- Raises a tonearm off the record at any point of its swing, when the user turns a cue lever.
- Datum: plunger's axis, chassis top; x backward, y left.
- Plunger: steel, knurled 4 mm tip from z 14 to 19.5. It can turn, so this piece needs its own guidance: a 3 mm hole at y 7 in a fixed guide whose top is at z 13.
- Cam: 3.5 mm thick, centred at y −13.25, touching between x −4.6 and 1.5. It lifts from z 9 to 11, briefly 0.1 mm higher.
- Arm tube: 6 mm, axis at z 25, swinging 47 degrees about x 34 from straight ahead toward +y. Lowered, this piece must not touch it.
- The stylus, 202 mm from that pivot, must rise at least 5 mm.
- A spring pulls down with up to 2.7 N.
- 200,000 a year.

It rubs on a cam and slides in a hole, so it is moulded in acetal.

The tube has to be lifted equally everywhere, so the top is a 3 mm wide arc of 34 mm radius about the arm's pivot. It spans 53 degrees, a few more than the swing. Its top is at z 21.5, 0.5 mm below the tube. Of the cam's 2 mm, 1.5 mm reaches the tube, and the stylus rises 1.5 x 202 / 34 = 8.9 mm.

A 4 mm square arm crosses the plunger. At one end a foot, 9 mm long, reaches down to z 9 and covers the cam's whole path. At the other a 2.8 mm peg runs in the guide's hole; it reaches down to z 7, so nearly 4 mm stays engaged when raised.

The plunger is pressed into a blind 3.92 mm bore in an 8.5 mm boss, which leaves a roof of at least 1 mm above its tip.

The part in FreeCAD (millimetres):

```python
"""Lift bar. About the plunger's axis: an arc under the tube, and an arm with a guide peg and a foot on the cue cam."""

import FreeCAD as App
import Part
from FreeCAD import Vector
from math import cos, radians, sin, tan

PLAY = 0.2
DRAFT = 1
LEAST_DRAFT = 0.6
TIGHT = 0.08
ARM_Z = 25
SWING = 47
TUBE_D = 6
CUE_R = 34
CUE_SIDE = 15
CUE_Z = 5
CUE_LOW = 4
CUE_CAM = 3.5
BAR_Z, BAR_TOP, BAR_H, BAR_GAP, PEG_OFF, PEG_D, GUIDE_D = 14, 20.5, 4, 0.5, 7, 3, 8.5
PLUNGER_TIP = 4
PLUNGER_L = 33.5
PLUNGER_Z = -14


def boss(x, y, d, root, tip, draft=DRAFT):
    """Drafted round boss down from its root, d across at the tip."""
    height = root - tip
    return Part.makeCone(
        d / 2 + height * tan(radians(draft)), d / 2, height,
        Vector(x, y, root), Vector(0, 0, -1),
    )


def block(x, y, w, l, root, tip, draft_x=DRAFT, draft_y=DRAFT):
    """Drafted block down from its root, w by l at the root."""
    height = root - tip
    dx, dy = height * tan(radians(draft_x)), height * tan(radians(draft_y))
    wedge = Part.makeWedge(
        -w / 2, 0, -l / 2, -l / 2 + dy, -w / 2 + dx,
        w / 2, height, l / 2, l / 2 - dy, w / 2 - dx,
    )
    wedge.Placement = App.Placement(Vector(x, y, root), App.Rotation(Vector(1, 0, 0), -90))
    return wedge


foot_y, under = CUE_CAM / 2 - CUE_SIDE, BAR_TOP - BAR_H


def on_arc(r, angle, beyond=0):
    """Point on the arc, moved beyond it along the tangent."""
    a = radians(angle)
    return Vector(CUE_R + r * cos(a) - beyond * sin(a), r * sin(a) + beyond * cos(a), under)


start, end = 183, 183 - SWING - 6
middle = (start + end) / 2
inner, outer = CUE_R - 3 / 2, CUE_R + 3 / 2
arc = Part.Face(Part.Wire([
    Part.Arc(on_arc(inner, start), on_arc(inner, middle), on_arc(inner, end)).toShape(),
    Part.Arc(on_arc(inner, end), on_arc(CUE_R, end, -3 / 2), on_arc(outer, end)).toShape(),
    Part.Arc(on_arc(outer, end), on_arc(outer, middle), on_arc(outer, start)).toShape(),
    Part.Arc(on_arc(outer, start), on_arc(CUE_R, start, 3 / 2), on_arc(inner, start)).toShape(),
])).extrude(Vector(0, 0, ARM_Z - TUBE_D / 2 - BAR_GAP - under))

arm_l = PEG_OFF + 2.5 - foot_y
arm_y = foot_y + arm_l / 2
corner_r = 1
corner_d = 2 * (corner_r - BAR_H * tan(radians(DRAFT)))  # at the underside
corners = [
    boss(x, y, corner_d, BAR_TOP, under)
    for x in (-2 + corner_r, 2 - corner_r)
    for y in (foot_y + corner_r, foot_y + arm_l - corner_r)
]
arm = block(0, arm_y, 4, arm_l - 2 * corner_r, BAR_TOP, under, draft_y=0).multiFuse(
    [block(0, arm_y, 4 - 2 * corner_r, arm_l, BAR_TOP, under, draft_x=0)] + corners
).removeSplitter()

foot = block(-1.5, foot_y, 9, 2.6, BAR_TOP, CUE_Z + CUE_LOW)

bore = Part.makeCylinder(
    (PLUNGER_TIP - TIGHT) / 2, PLUNGER_Z + PLUNGER_L - BAR_Z, Vector(0, 0, BAR_Z)
)

result = arc.multiFuse([
    arm,
    foot,
    boss(0, 0, GUIDE_D, BAR_TOP, BAR_Z),
    boss(0, PEG_OFF, PEG_D - PLAY, under, BAR_Z - 7, LEAST_DRAFT),
]).cut(bore).removeSplitter()
Part.show(result)
```
